- Fixed axle of a small caster wheel; it also ties the fork's two legs together.
- Datum: midway between the legs.
- Legs: sheet steel 1 thick, outer faces at 8.75 each way, with 4.1 holes.
- Wheel: nylon, hub 15 long, bore 4.2 at its narrowest, which is the middle. It turns on this part.
- Load up to 8.5 N from the wheel.
- Closed once in the factory and never opened. Closing must not squeeze the legs onto the hub, which has only 0.25 free on each side.
- Indoors, should not rust.
- 40,000 a year.

A joint that is never opened can be a rivet, and at 40,000 a year cold heading from wire is quick and wastes little steel. C10C is soft enough to head and then to set.

The shank is 4.0, which fits the legs' holes with 0.1 and gives the wheel 0.2 to turn. Strength isn't the limit. The bore bears at its middle, so bending is about 8.5 x 16.5 / 4 = 35 N·mm, or 6 MPa.

One end has a formed head, 6.4 across and 1.2 high. The other has a 2.6 hollow, and its thin wall is rolled outward over the leg to the same size. Rolling a hollow end takes much less force than upsetting a solid one, but still far more than the 100 N or so that bends a leg in by 0.25, and the plain shank has no shoulder to stop the leg. So as drawn, the part misses the need that closing must not squeeze the legs onto the hub. From that leg's inner face outward the shank must be stepped down to 3.0, with a 1.8 hollow, and that leg's hole made 3.1. The shoulder then stops the leg at 7.75 from the middle, and the hub keeps its 0.25 on each side. It bears on 5.0 mm², against 4.5 mm² in the thin wall, so the wall gives before the shoulder does. The rolled rim will then be about 4.8 across, which still covers the hole. The hollow ends about 1 mm inside the leg's outer face, so the shank stays solid under the wheel.

Zinc plating keeps off rust.

The model, in CadQuery:

```python
"""Axle rivet. Its hollow end is rolled over the fork's leg."""

import cadquery as cq

FORK_W = 17.5
RIVET_D = 4
RIVET_HEAD_D = 6.4
RIVET_HEAD_H = 1.2
RIVET_HOLLOW_D = 2.6


def outline(corners):
    """A closed sketch through corners (x, y); a third number rounds that corner."""
    points = [corner[:2] for corner in corners]
    sketch = cq.Sketch().polygon([*points, points[0]])
    for x, y, *radius in corners:
        if radius:
            sketch = sketch.reset().vertices(cq.NearestToPointSelector((x, y, 0))).fillet(radius[0])
    return sketch.reset()


def turned(corners):
    """A round body about z, from the corners (radius, z) of its section."""
    return cq.Workplane("XZ").placeSketch(outline(corners)).revolve(360, (0, 0, 0), (0, 1, 0))


AXLE_BODY = [(0, -FORK_W / 2 - RIVET_HEAD_H), (RIVET_HEAD_D / 2, -FORK_W / 2 - RIVET_HEAD_H, 0.8),
             (RIVET_HEAD_D / 2, -FORK_W / 2), (RIVET_D / 2, -FORK_W / 2)]

face, top = FORK_W / 2, FORK_W / 2 + RIVET_HEAD_H
rivet = turned([*AXLE_BODY, (RIVET_D / 2, face), (RIVET_HEAD_D / 2, face), (RIVET_HEAD_D / 2, top, 0.8),
                (RIVET_HOLLOW_D / 2 + 0.6, top, 0.6), (RIVET_HOLLOW_D / 2, face), (RIVET_HOLLOW_D / 2, face - 0.5), (0, face - 1)])

result = rivet
```
